- Floor of a six-rotor spraying aircraft's body; it ties arms, legs and electronics together. Origin at its centre, y to the nose, mm.
- Six arm roots, every 60° from +x: M3 threads at radii 148 and 192, 13.5 either side of the arm's line. Full thrust pulls each root outward with 760 N.
- Twelve M3 spacers: radii 103 and 166, every 60° from 30°.
- Legs at (±118, ±118): three M3 threads on a 13 circle, one toward the centre.
- Six walls, 1.5 thick, inner faces 172 out at the spacers' angles; each has two 20 mm tabs, centred ±36.
- M3 fixings: board (±38, ±22), (±21, -70); fuse (±8, -90.5); camera (±9, 152).
- M6 antennas: (±152, 50), (-32, 161). Grommets for 9 mm holes: (±150, -62), (32, 152).
- Live terminals above, chemical mist below. 240 a year.

The plate has to take six outward pulls in its own plane and lie under live terminals. I rout it from 2 mm phenolic laminate, which insulates and needs no tool at 240 a year.

Each root's 760 N goes through four screws, 190 N apiece. On a 3 mm screw in 2 mm of laminate that is 32 MPa of bearing pressure.

The outline is a hexagon with blunt corners, 398 mm over the corners and about 353 mm over the flats. That leaves 7 mm from the outer arm screws' centres to the edge. The corners are rounded to 4 mm.

All M3 holes are 3.2 mm and the antenna holes 6.4 mm. The wall slots are 23 x 1.7 mm: their ends are round from the cutter, and the extra length lets the square 20 mm tabs go in without touching the rounding. That leaves 1.5 mm open at each end of a tab, where mist could creep in past the wall's foot toward the live terminals. The plate alone doesn't keep it out, so I have these ends, and the grommets round their leads, filled with silicone after wiring. It is a neutral-cure grade, as the acid from the common kind attacks copper. Whoever changes a lead or a wall later must cut it out and fill the place again.

CAD program (CadQuery, mm):

```python
"""Bottom plate."""

import math
import cadquery as cq

PIVOT_R = 213
ARMS = range(6)  # counted anticlockwise from +x
ARM_STEP = 60
M3_CLEAR = 3.2
PLATE_T = 2
PLATE_LOBE = [(199, 17), (187, 38), (177, 46)]  # half a corner, along and across its arm
PLATE_EDGE_R = 4
WALL_R = 172
WALL_T = 1.5
TAB_X = 36
TAB_SLOT = (23, 1.7)
DECK_SPACER_R, EDGE_SPACER_R = 103, 166
GROMMET_HOLE = 9
BELLY_GROMMETS = [(-150, -62), (150, -62), (32, 152)]  # the grommets and the ends of the tab slots are filled with silicone after wiring, which is left out
CHEEK_T, FORK_GAP = 6, 21
CHEEK_BOTTOM_SCREWS = (-21, -65)
LEG_XY = 118
LEG_R = LEG_XY * math.sqrt(2)
LEG_ANGLES = (45, 135, 225, 315)
SOCKET_PCD = 13
CAMERA_Y = 152
BRACKET_BOLT_X = 9
TRAY_HOLES, TERMINAL_POSTS = [(x, y) for x in (38, -38) for y in (22, -22)], [(x, -70) for x in (21, -21)]  # two more posts bear the push on the main terminals
BOARD_HOLES = TRAY_HOLES + TERMINAL_POSTS
FUSE_Y = -90.5
FUSE_SCREW_X = 8
RECEIVER_STUBS, LINK_STUB = [(s * 152, 50) for s in (1, -1)], (-32, 161)
STUB_HOLE = 6.4


def polar(r, angle):
    return (r * math.cos(math.radians(angle)), r * math.sin(math.radians(angle)))


def swung(point, angle):
    """A point turned about the z axis."""
    c, s = polar(1, angle)
    return (point[0] * c - point[1] * s, point[0] * s + point[1] * c)


def ring_of(r, count, first=0):
    return [polar(r, first + 360 * i / count) for i in range(count)]


def both_sides(half):
    """An outline from its half at +y."""
    return [(x, -y) for x, y in half] + half[::-1]


FORK_Y = (FORK_GAP + CHEEK_T) / 2
BOTTOM_FORK_HOLES = [swung((PIVOT_R + x, s * FORK_Y), ARM_STEP * k) for k in ARMS for x in CHEEK_BOTTOM_SCREWS for s in (1, -1)]
DECK_HOLES, EDGE_HOLES = ring_of(DECK_SPACER_R, 6, 30), ring_of(EDGE_SPACER_R, 6, 30)
SOCKET_HOLES = ring_of(SOCKET_PCD / 2, 3, 60)
LEG_HOLES = [swung((LEG_R + x, y), a) for a in LEG_ANGLES for x, y in SOCKET_HOLES]
BRACKET_HOLES = [(s * BRACKET_BOLT_X, CAMERA_Y) for s in (1, -1)]
FUSE_HOLES = [(s * FUSE_SCREW_X, FUSE_Y) for s in (1, -1)]
STUB_HOLES = [*RECEIVER_STUBS, LINK_STUB]

BOTTOM_PLATE_HOLES = {M3_CLEAR: BOTTOM_FORK_HOLES + DECK_HOLES + EDGE_HOLES + LEG_HOLES + BOARD_HOLES + BRACKET_HOLES + FUSE_HOLES, GROMMET_HOLE: BELLY_GROMMETS,
                      STUB_HOLE: STUB_HOLES}

outline = [swung(p, ARM_STEP * k) for k in ARMS for p in both_sides(PLATE_LOBE[::-1])]
part = cq.Workplane("XY").polyline(outline).close().extrude(PLATE_T).edges("|Z").fillet(PLATE_EDGE_R)

tab_slots = (
    cq.Workplane("XY")
    .pushPoints([(WALL_R + WALL_T / 2, TAB_X), (WALL_R + WALL_T / 2, -TAB_X)])
    .slot2D(*TAB_SLOT, angle=90)
    .extrude(PLATE_T)
)
for k in ARMS:
    part = part.cut(tab_slots.rotate((0, 0, 0), (0, 0, 1), 30 + ARM_STEP * k))

for d, places in BOTTOM_PLATE_HOLES.items():
    part = part.faces(">Z").workplane(origin=(0, 0, 0)).pushPoints(places).hole(d)

result = part
```
